A tall capacitor stands upright on an aluminium plate in a forklift and has no fixing points of its own. Hold it down.

- Can: oval with straight sides and half-round ends, 90 x 44 mm and 107 mm high, in thin tinned steel
- From the can's centre, with x along its length, the plate has two M4 threads at (-14.5, -33.5) and (-0.5, -33.5), screwed from above.
- On the +y side another can stands close: no more than 2.5 mm may be used there.
- Load: a hand pushes the can with 200 N towards +y, 101 mm above the plate.
- Cans vary by some tenths of a millimetre and must be replaceable without loosening the plate screws.
- Truck vibration; dry compartment
- 3,000 a year

A band round the can grips it without marking one spot, and an open joint takes up the can's tolerance. I cut it from 2 mm S355 by laser, fold foot and ears, and roll the ends round; 2 mm also fits beside the next can. Zinc plating protects it.

The band is 30 mm high and starts 5.5 mm above the plate. Two ears on the -y side, 3 mm apart, are drawn together by one M4 bolt. Opening it frees the can while the foot stays screwed down.

The foot is 26 mm wide and spans both plate screws. The push tips the can about its far edge, 55.5 mm from the screws, so the foot is lifted by 200 x 101 / 55.5 = 364 N. At the upright, 10.5 mm from the screws, that bends the 2 mm sheet to about 220 MPa, well below yield. Inside bend radii are 3 mm.

The model, in CadQuery:

```python
"""Capacitor strap."""

import math

import cadquery as cq

CLEAR = {4: 4.5, 5: 5.5, 6: 6.6, 8: 9, 10: 11}
CAN_L = 90
CAN_W = 44
STRAP_T, STRAP_R, STRAP_Z, STRAP_H = 2, 3, 5.5, 30
EAR_X, EAR_GAP, EAR_L, EAR_HOLE = 14, 3, 15.5, 9.5
STRAP_FOOT_X, STRAP_FOOT_W, STRAP_FOOT_PITCH = -7.5, 26, 14
STRAP_HOLE_Y = -CAN_W / 2 - STRAP_T - EAR_HOLE
STRAP_FOOT = [(STRAP_FOOT_X + s * STRAP_FOOT_PITCH / 2, STRAP_HOLE_Y) for s in (-1, 1)]


def bent_strip(plane, start, end, thickness, radius, width):
    """Strip bent along a centre line, with that inside radius."""
    (x0, y0), (x1, y1) = start, end
    # The centre line runs along x from start, then along y to end
    dx = math.copysign(thickness / 2, x0 - x1)
    dy = math.copysign(thickness / 2, y1 - y0)
    bend_x = x1 + math.copysign(radius + thickness / 2, dx)
    bend_y = y0 + math.copysign(radius + thickness / 2, dy)
    return (
        plane.moveTo(x0, y0 - dy)
        .lineTo(bend_x, y0 - dy)
        .tangentArcPoint((x1 - dx, bend_y), relative=False)
        .lineTo(x1 - dx, y1)
        .lineTo(x1 + dx, y1)
        .lineTo(x1 + dx, bend_y)
        .tangentArcPoint((bend_x, y0 + dy), relative=False)
        .lineTo(x0, y0 + dy)
        .close()
        .extrude(width / 2, both=True)
    )


side, half = -(CAN_W + STRAP_T) / 2, (CAN_L - CAN_W) / 2
tip, middle = side - STRAP_T / 2 - EAR_L, STRAP_Z + STRAP_H / 2
ears = [
    bent_strip(
        cq.Workplane("XY", origin=(0, 0, middle)),
        (s * half, side),
        (EAR_X + s * (EAR_GAP + STRAP_T) / 2, tip),
        STRAP_T, STRAP_R, STRAP_H,
    )
    for s in (-1, 1)
]
foot = bent_strip(
    cq.Workplane("YZ", origin=(STRAP_FOOT_X, 0, 0)),
    (tip, STRAP_T / 2),
    (side, middle),
    STRAP_T, STRAP_R, STRAP_FOOT_W,
)

opening = (
    cq.Workplane("XY", origin=(0, 0, STRAP_Z))
    .center(0, side)
    .rect(2 * half, 2 * STRAP_T)
    .extrude(STRAP_H)
)
foot_holes = cq.Workplane("XY").pushPoints(STRAP_FOOT).circle(CLEAR[4] / 2).extrude(STRAP_T)
ear_hole = (
    cq.Workplane("YZ", origin=(EAR_X, STRAP_HOLE_Y, middle))
    .circle(CLEAR[4] / 2)
    .extrude(EAR_GAP + STRAP_T, both=True)
)

strap = (
    cq.Workplane("XY", origin=(0, 0, STRAP_Z))
    .slot2D(CAN_L + 2 * STRAP_T, CAN_W + 2 * STRAP_T)
    .extrude(STRAP_H)
    .cut(cq.Workplane("XY", origin=(0, 0, STRAP_Z)).slot2D(CAN_L, CAN_W).extrude(STRAP_H))
    .cut(opening)
    .union(ears[0])
    .union(ears[1])
    .union(foot)
    .cut(foot_holes)
    .cut(ear_hole)
)

result = strap
```
